The hand of our robot passes its last drive sideways and back again through two equal shafts, 100 mm apart. Each has a small bevel gear on its inner end and a spur gear on its outer end. One design has to serve both.

Datum is where the bevel gears' axes cross, outward positive. The bevel gear has a 17 mm bore, reaches from 19.3 to 36.5 mm and has a 0.5 mm shim behind it. Two bearings, 17 × 35 × 10 mm, lie at 37 to 47 and 80 to 90 in a sleeve that is 30 mm in bore between them. The spur gear has a 17 mm bore from 90 to 109. It goes on last, by hand, when the shaft is already in the casting and can't be backed for pressing. Both gears must be clamped endwise.

Torque peaks at 40 N m, reversing, at 2,210 rpm. The bevel teeth push with 1.9 kN, the spur teeth with 0.8. Keys are 5 mm wide. Grease all round. 8,000 a year.

The bevel gear pushes about 21 mm outside its bearing, so 1.9 kN bends the 17 mm section with some 40 N m, or 85 MPa. Reversing torque comes on top, hence 42CrMo4, turned down from bar on either side of a collar.

That collar is 20 mm thick and fills the 33 mm between the bearings, so both press up to it and hold the shaft endwise. The bearing seats and the bevel gear's seat are ground to 17.012.

Beyond 90 mm the shaft drops to 16.98. The spur gear then slides on by hand, while a 14 mm key carries its torque. The bevel gear has a key of the same length.

The shaft is 88.3 mm long, from 20 to 108.3 mm. Both ends therefore stop 0.7 mm inside their gears, and each has an M6 thread, so a screw and washer clamp the gear itself.

CAD program (build123d, mm):

```python
"""Cross shaft. z runs outward from its inner (rear) end, which lies 20 mm from where the bevel gears' axes cross."""

import math
from functools import cache
from typing import NamedTuple
from build123d import *

FOREARM_LENGTH = 1280
X, Y, Z = Vector(1, 0, 0), Vector(0, 1, 0), Vector(0, 0, 1)
STOCK = 3  # on the machined faces of castings
TIGHT = 0.02
PLAY = 0.06
PITCH = {3: 0.5, 4: 0.7, 5: 0.8, 6: 1, 8: 1.25, 10: 1.5, 12: 1.75, 16: 2, 20: 2.5, 24: 3}
TAP_DRILL = {3: 2.5, 4: 3.3, 5: 4.2, 6: 5, 8: 6.8, 10: 8.5, 12: 10.2, 16: 14, 20: 17.5, 24: 21}
CLEARANCE = {3: 3.4, 4: 4.5, 5: 5.5, 6: 6.6, 8: 9, 10: 11, 12: 13.5, 16: 17.5, 20: 24}
HEAD = {3: 5.5, 4: 7, 5: 8.5, 6: 10, 8: 13, 10: 16, 12: 18, 16: 24, 20: 30}  # ISO 4762
FOREARM_END = 1025
SIDE_FLOOR = 84
WHEEL_PLANE = {"J4": 206, "J5": 188, "J6": 166}
J4_TUBE, J5_TUBE, J6_ROD = (55, 43), (40, 28), 17
SMALL_TOE = 20
SMALL_HUB = 37
KEYS = {17: (5, 3, 2.3), 24: (8, 4, 3.3), 35: (10, 5, 3.3), 40: (6, 3.5, 2.8), 55: (6, 3.5, 2.8), 120: (12, 5, 3.3)}  # width, depth in shaft and hub: DIN 6885, from 40 on smaller for the tubes' thin walls


def seat_size(d):
    """A shaft that takes bearings, m5."""
    return d + (TIGHT if d > 30 else 0.6 * TIGHT)


def facing(at, way, toward):
    """A frame at a point, with its z along way and its x along toward."""
    return Plane(origin=at, x_dir=toward, z_dir=way).location


def point(frame, *at):
    return (frame * Pos(*at)).position


def heading(frame, way):
    return point(frame, *way) - frame.position


def across(axis, at):
    """The sketch plane square to an axis; its coordinates are (y, z), (x, z) or (x, y)."""
    return {"x": Plane.YZ.offset(at), "y": Plane.XZ.offset(-at), "z": Plane.XY.offset(at)}[axis]


def outline(plane, corners):
    """A sketch through corners (u, v) or (u, v, radius)."""
    spans = []
    for i, corner in enumerate(corners):
        here, r = Vector(*corner[:2]), corner[2] if len(corner) > 2 else 0
        back, on = ((Vector(*corners[k % len(corners)][:2]) - here).normalized() for k in (i - 1, i + 1))
        half = math.radians(back.get_angle(on)) / 2
        spans.append((here + back * (r / math.tan(half)), here + (back + on).normalized() * (r / math.sin(half) - r), here + on * (r / math.tan(half))) if r else (here,))
    with BuildSketch(plane) as sketch:
        with BuildLine():
            for span, following in zip(spans, spans[1:] + spans[:1]):
                if len(span) == 3:
                    ThreePointArc(*span)
                Line(span[-1], following[0])
        make_face()
    return sketch.sketch


def merge(solid, mode=Mode.ADD, blend=0):
    """Adds a body to the part in hand or cuts it away; blend is the fillet where the two meet."""
    add(solid, mode=mode)
    if blend:
        fillet(edges(Select.NEW), blend)


def turn(axis, profile, centre=(0, 0), mode=Mode.ADD, blend=0):
    """A profile of (radius, height) corners revolved about an axis through centre."""
    way, side = {"x": (X, -Z), "y": (Y, -Z), "z": (Z, -X)}[axis]
    origin = across(axis, 0).from_local_coords(centre)
    with BuildPart() as feature:
        revolve(outline(Plane(origin=origin, x_dir=side, z_dir=side.cross(way)), profile), Axis(origin, way))
    merge(feature.part, mode, blend)


class Seat(NamedTuple):
    """A round machined face, with the bore or the air above it; inner leaves a spigot standing."""
    at: tuple
    up: Vector
    d: float
    height: float = STOCK + 1
    inner: float = 0
    lead: float = 0  # chamfer at the mouth of a bore

    def solid(self):
        r, h, c = self.d / 2, self.height, self.lead
        rim = [(r, h - c), (r + c, h)] if c else [(r, h)]
        with BuildPart() as tool:
            turn("z", [(self.inner / 2, 0), (r, 0), *rim, (self.inner / 2, h)])
        return tool.part.solid().moved(Plane(origin=self.at, z_dir=self.up).location)


class Drill(NamedTuple):
    """A drilled hole, tapped to thread deep or reamed if it says so; lead is the countersink at its mouth."""
    at: tuple
    way: Vector
    d: float
    depth: float
    tap: int = 0
    thread: float = 0
    reamed: bool = False
    lead: float = 0

    def solid(self):
        return drilled_room(self.d, self.depth, self.tap, self.thread, self.lead).moved(Plane(origin=self.at, z_dir=self.way).location)


@cache
def drilled_room(d, depth, tap, thread, lead):
    r = (tap or d) / 2
    mouth = [(r + lead, 0), (r, lead)] if lead else [(r, 0)]
    with BuildPart() as tool:
        turn("z", [(0, 0), *mouth, *[(r, thread), (d / 2, thread)] * bool(tap), (d / 2, depth), (0, depth + 0.3 * d)] if depth else [(0, 0), (r + lead, 0), (0, r + lead)])
    return tool.part.solid()


def tapped(at, way, size, thread, depth=0):
    return Drill(at, way, TAP_DRILL[size], depth or thread + 3 * PITCH[size], size, thread)


def machine(cuts):
    """Takes the seats, then the holes, from the part in hand."""
    for _, alike in sorted({(isinstance(c, Drill), -c.d): [k for k in cuts if type(k) is type(c) and k.d == c.d] for c in cuts}.items()):
        add([cut.solid() for cut in alike], mode=Mode.SUBTRACT)


class Bolts(NamedTuple):
    """A group of screws. The joint's face is z = 0 of frame; the heads bear grip above it, sunk by sink, each on a washer (bore, diameter, thickness) if one is given."""
    frame: Location
    spots: list
    size: int
    length: int
    grip: float
    sink: float = 0
    standard: str = "ISO4762"
    washer: tuple = (0, 0, 0)

    def on(self, frame):
        return self._replace(frame=frame * self.frame)

    def heads(self):
        return [self.frame * Pos(x, y, self.grip) for x, y in self.spots]

    def seats(self):
        return [head * Pos(0, 0, -self.washer[2]) for head in self.heads()]

    def clear(self, depth=0):
        up, top = heading(self.frame, Z), self.grip + self.sink
        holes = [Drill(point(self.frame, x, y, top), -up, CLEARANCE[self.size], depth or top + 1) for x, y in self.spots]
        return holes + [Seat(seat.position, up, max(HEAD[self.size] + 2, self.washer[1] + 1), self.sink + self.washer[2]) for seat in self.seats() if self.sink]

    def tapped(self, depth=0):
        thread = math.ceil(self.length - self.grip + 2 * PITCH[self.size])
        return [tapped(point(self.frame, x, y, 0), -heading(self.frame, Z), self.size, thread, depth) for x, y in self.spots]


def key_body(shaft, middle, length, mode=Mode.ADD):
    """A round-ended key on the +x side of a shaft along z, or its seat."""
    width, sunk, proud = KEYS[shaft]
    with BuildSketch(Plane.YZ.offset(shaft / 2 - sunk)) as slot:
        with Locations((0, middle)):
            SlotOverall(length, width, rotation=90)
    extrude(slot.sketch, sunk + proud - 0.3, mode=mode)


class Reducer(NamedTuple):
    """A two-stage cycloidal reducer along z, output toward +z; z = 0 is the face that its case seats on."""
    name: str
    ratio: int
    case: list  # (diameter, from, to)
    race: float  # bore of the two main bearings
    section: float
    rear: float  # the carrier's two ends
    face: float
    flange: tuple  # diameter and thickness of the output flange
    bore: float
    grams: tuple  # case, carrier, one main bearing, input


REDUCER = {
    "J1": Reducer("hollow cycloidal reducer, RV-320C class, 61:1", 61, [(370, -8, 0), (470, 0, 118)], 310, 22, 0, 120, (340, 12), 120, (40000, 31000, 3200, 2000)),
    "J2": Reducer("cycloidal reducer, RV-500N class, 201:1", 201, [(290, -50, 0), (340, 0, 25), (286, 25, 60)], 236, 20, -50, 80, (250, 20), 33, (12000, 39000, 1900, 1200)),
    "J3": Reducer("cycloidal reducer, RV-380N class, 186:1", 186, [(256, -35, 0), (310, 0, 27), (254, 27, 48)], 212, 16, -35, 62, (228, 14), 33, (9000, 26000, 1200, 1300)),
    "J4": Reducer("hollow cycloidal reducer, RV-100C class, 81:1", 81, [(160, -25, 0), (210, 0, 41)], 124, 12, -25, 43, (170, 20), 68, (5200, 6200, 420, 700)),
    "J5": Reducer("cycloidal reducer, RV-100N class, 101:1 (100:1 with the case turning)", 101, [(160, -38, -26), (218, -26, 0), (160, 0, 34)], 128, 10, -38, 40, (136, 6), 44, (5400, 6300, 300, 1000)),
    "J6": Reducer("cycloidal reducer, RV-60N class, 51:1", 51, [(124, -22, 0), (172, 0, 32)], 96, 9, -22, 37, (120, 19), 24, (3600, 3400, 180, 220)),
}
J4_SOCKET = 30  # how far the outer tube reaches into its reducer
SHORT_KEY, TUBE_KEY, MUFF_KEY = 14, 16, 25
MITRE_KEY = (SMALL_TOE + SMALL_HUB) / 2
GEAR_WASHER, GEAR_PROUD = (6.6, 22, 2), 0.7  # a gear stands proud of its shaft's end, so that the washer clamps it


def gear_bolt(z, way):
    """The screw in a shaft's end at z, which draws a gear up to its shoulder."""
    return Bolts(facing((0, 0, z), way, X), [(0, 0)], 6, 12, GEAR_PROUD + GEAR_WASHER[2], standard="ISO7380", washer=GEAR_WASHER)


BEARINGS = {"6003": (17, 35, 10), "6803": (17, 26, 5), "6903": (17, 30, 7), "6208": (40, 80, 18), "6908": (40, 62, 12), "6911": (55, 80, 13), "6824": (120, 150, 16), "NA6908": (40, 62, 40)}
WRIST_BEARING_X = -100
QUILL_COLLAR = (48, 38)
QUILL_BEARINGS = (WRIST_BEARING_X, WRIST_BEARING_X - BEARINGS["6208"][2] - QUILL_COLLAR[1])  # their front faces
QUILL_SEAT = QUILL_BEARINGS[1] - BEARINGS["6208"][2]
STEADY_X = 700
STEADY_LENGTH = 32
SIDE_GEAR_Y, SIDE_GEAR_BORE = SIDE_FLOOR + 6, 19
QUILL_REAR, STUB_REAR, STUB_BEARING_X, SHAFT_GAP = QUILL_SEAT - 22, -165, -128, 2
SMALL_SEAT = BEARINGS["6903"][1] + TIGHT  # the gear that is pressed on outside it closes it by 0.014
SHAFTS = {"J4": (J4_TUBE, WHEEL_PLANE["J4"] + 14, FOREARM_END + REDUCER["J4"].rear + J4_SOCKET, ((11, TUBE_KEY), (13, TUBE_KEY))),
          "J5": (J5_TUBE, WHEEL_PLANE["J5"] - 1, FOREARM_LENGTH + QUILL_REAR - SHAFT_GAP, ((10, TUBE_KEY), (11, TUBE_KEY))),
          "J6": ((J6_ROD, 0), WHEEL_PLANE["J6"], FOREARM_LENGTH + STUB_REAR - SHAFT_GAP, ((10, SHORT_KEY), (15, MUFF_KEY))),
          "quill": (J5_TUBE, FOREARM_LENGTH + QUILL_REAR, FOREARM_LENGTH - SMALL_HUB, ((11, TUBE_KEY), (16, TUBE_KEY))),
          "stub": ((J6_ROD, 0), FOREARM_LENGTH + STUB_REAR, FOREARM_LENGTH - SMALL_TOE, ((15, MUFF_KEY), (MITRE_KEY - SMALL_TOE, SHORT_KEY))),
          "cross": ((J6_ROD, 0), SMALL_TOE, SIDE_GEAR_Y + SIDE_GEAR_BORE - GEAR_PROUD, ((MITRE_KEY - SMALL_TOE, SHORT_KEY), (9, SHORT_KEY)))}
EASED = {"J5": (SHAFTS["J5"][2] - 24, PLAY), "J6": (STEADY_X + STEADY_LENGTH, PLAY), "cross": (SIDE_GEAR_Y, TIGHT)}
COLLARS = {"stub": (20, FOREARM_LENGTH + STUB_BEARING_X, FOREARM_LENGTH - SMALL_HUB - BEARINGS["6903"][2]), "cross": (20, SMALL_HUB + BEARINGS["6003"][2], SIDE_GEAR_Y - BEARINGS["6003"][2])}
SHAFT_LENGTH = {name: end - start for name, (_, start, end, _) in SHAFTS.items()}
GEAR_BOLTS = {"stub": [gear_bolt(SHAFT_LENGTH["stub"], Z)], "cross": [gear_bolt(0, -Z), gear_bolt(SHAFT_LENGTH["cross"], Z)]}
SHAFT_HOLES = {"J5": [Drill((0, 0, 0), Z, SMALL_SEAT, BEARINGS["6903"][2] + 0.1, reamed=True)], **{name: [hole for bolt in bolts for hole in bolt.tapped()] for name, bolts in GEAR_BOLTS.items()}}


def shaft_keys(name):
    """Each key's middle, from the shaft's rear end, and its length."""
    _, start, end, (rear, (back, length)) = SHAFTS[name]
    return rear, (end - start - back, length)


def shaft_steps(name):
    """The (diameter, from, to) of each step along a keyed shaft."""
    (d, _), start, end, _ = SHAFTS[name]
    steps = [(seat_size(d), start)]
    if name in COLLARS:
        wide, low, high = COLLARS[name]
        steps += [(wide, low), (seat_size(d), high)]
    if name in EASED:
        steps.append((d - EASED[name][1], EASED[name][0]))
    return [(size, low - start, high - start) for (size, low), (_, high) in zip(steps, steps[1:] + [(0, end)])]


def up(frame, z):
    return frame * Pos(0, 0, z)


name = "cross"

(d, bore), *_ = SHAFTS[name]
with BuildPart() as shaft:
    turn("z", [(bore / 2, 0), *((size / 2, z) for size, *ends in shaft_steps(name) for z in ends), (bore / 2, SHAFT_LENGTH[name])])
    rims = shaft.edges().filter_by(GeomType.CIRCLE).group_by(Axis.Z)
    chamfer([rims[n].sort_by(SortBy.RADIUS)[-1] for n in (0, -1)], 0.5)
    for key in shaft_keys(name):
        key_body(d, *key, Mode.SUBTRACT)
    machine(SHAFT_HOLES.get(name, []))

result = shaft.part
```
